- Carries the magnets of a six-pole servo motor on its shaft, and closes their magnetic circuit on the inside.
- Shaft seat: 22.04 mm across; the sleeve covers 80 mm of it, between two balance rings.
- Magnets: six rows along the full 80 mm, each 16.6 mm wide, with an inner radius of 17.03 mm, bonded on.
- Flux: about 0.95 T over a pole 17.5 mm wide.
- Torque 11.3 Nm, reversing; speed up to 7,000 rpm.
- 10,000 a year.

It has to conduct flux and hold torque without play, so it is a plain steel tube, turned from C45 bar and shrunk on.

- The outside is turned to 34 mm, and swells by 0.026 mm across once the sleeve grips the shaft. That leaves 0.017 mm under the magnets, enough for a thin film of adhesive. Bore and outside are turned in one chucking, so the magnets run true.
- The 6 mm wall carries half a pole's flux at 0.95 × 17.5 / 2 / 6 = 1.4 T, below saturation.
- The 22 mm bore is 0.04 mm under the shaft. That presses with about 111 MPa, and at a friction of 0.1 the joint holds over 600 Nm. No key is needed.
- The same fit puts about 270 MPa of hoop stress in the bore. Bright-drawn C45 bears that with margin; a softer steel might yield and lose grip.
- To drop over the shaft with 0.03 mm to spare, it is heated about 270 K above it.
- Chamfers of 0.5 mm lead it on.

The part in CadQuery (millimetres):

```python
"""Rotor sleeve."""

import cadquery as cq

LEAD_IN = 0.5
SHEETS = 160
SHEET_T = 0.5
CORE_L = SHEETS * SHEET_T
ROTOR_SEAT_D = 22
SLEEVE_D = 34

result = (
    cq.Workplane("XY")
    .circle(SLEEVE_D / 2)
    .circle(ROTOR_SEAT_D / 2)
    .extrude(CORE_L)
    .edges("%CIRCLE")
    .chamfer(LEAD_IN)
)
```
